The only button on a pool robot needs a watertight, flexible cover that a wet finger can find and press. It must keep 2 m of water out, and that water must not press the button by itself.

Heights are from the top of a round tower on the housing, 13.4 mm across with a 4.3 mm bore. A plate is screwed down with its underside 1.3 mm up. The plate has a 12.9 mm hole and, below it, a ring of 15.6 mm bore that surrounds the tower to 3.5 mm down. Inside, a plunger with an 8 mm head ends 10.5 mm up; it works a switch that needs 2.6 N and 0.3 mm. The robot's outer skin is 11.6 mm up, with a 13.8 mm hole round the button.

Expect chlorine, sun and sunscreen. 30,000 a year.

Silicone stays soft in sun and chlorine, and one pressed piece can be both button and gasket.

The seal is a skirt, 4 mm deep, round the tower. It is 1.4 mm thick and the plate's ring leaves 1.1 mm, so it is squeezed by about a fifth all round, however tight the screws are. A shoulder 1.3 mm thick lies between tower and plate and keeps the boot from being pulled out.

The cap is 12.4 mm across, free in both holes, and 12.8 mm high, so it stands about 1 mm above the skin where a finger finds it. Side walls and roof are 1.1 to 1.2 mm thick.

At 2 m the water pushes on it with 0.02 MPa x 121 mm² = 2.4 N, close to the switch's 2.6 N. So the roof stays 1.1 mm above the plunger, and the walls' stiffness has to be overcome first. That margin needs a test at depth.

The part in build123d (millimetres):

```python
"""Button boot. The button plate squeezes its skirt onto the tower; the origin is on the tower's top."""

from build123d import *

BUTTON_D = 12.4
BUTTON_TOP = 174.3
TOWER_TOP = 161.5
TOWER_D = 13.4
BOOT_SKIRT = 4
BOOT_GLAND = 1.1
CLAMP_Z = 162.8
BOOT_ROOF = 1.2
LEAD_ROUND = 0.3


def outline(points, radius=0, grow=0):
    """A polygon with rounded corners, grown or shrunk all round."""
    with BuildSketch() as shape:
        with BuildLine():
            Polyline(*points, close=True)
        make_face()
        if radius:
            fillet(shape.vertices(), radius)
        if grow:
            offset(amount=grow)
    return shape.sketch


def turned(points, lead_in=()):
    """A profile (r, z), revolved about z; the corners of its lead-in are rounded."""
    with BuildPart() as body:
        with BuildSketch(Plane.XZ) as profile:
            add(outline(points))
            if lead_in:
                fillet([profile.vertices().sort_by_distance(corner)[0] for corner in lead_in], LEAD_ROUND)
        revolve()
    return body.part


r, top, flange = BUTTON_D / 2, BUTTON_TOP - TOWER_TOP, CLAMP_Z - TOWER_TOP
inner, outer = TOWER_D / 2 - 0.1, TOWER_D / 2 + BOOT_GLAND + 0.2
with BuildPart() as boot:
    add(turned([(0, top), (r - 1.5, top), (r - 0.1, top - 1), (r, flange), (outer - 0.5, flange), (outer, flange - 0.5), (outer, -BOOT_SKIRT), (inner, -BOOT_SKIRT), (inner, 0),
                (r - 1.1, 0), (r - 1.2, top - BOOT_ROOF - 0.4), (r - 1.8, top - BOOT_ROOF), (0, top - BOOT_ROOF)]))

result = boot.part
```
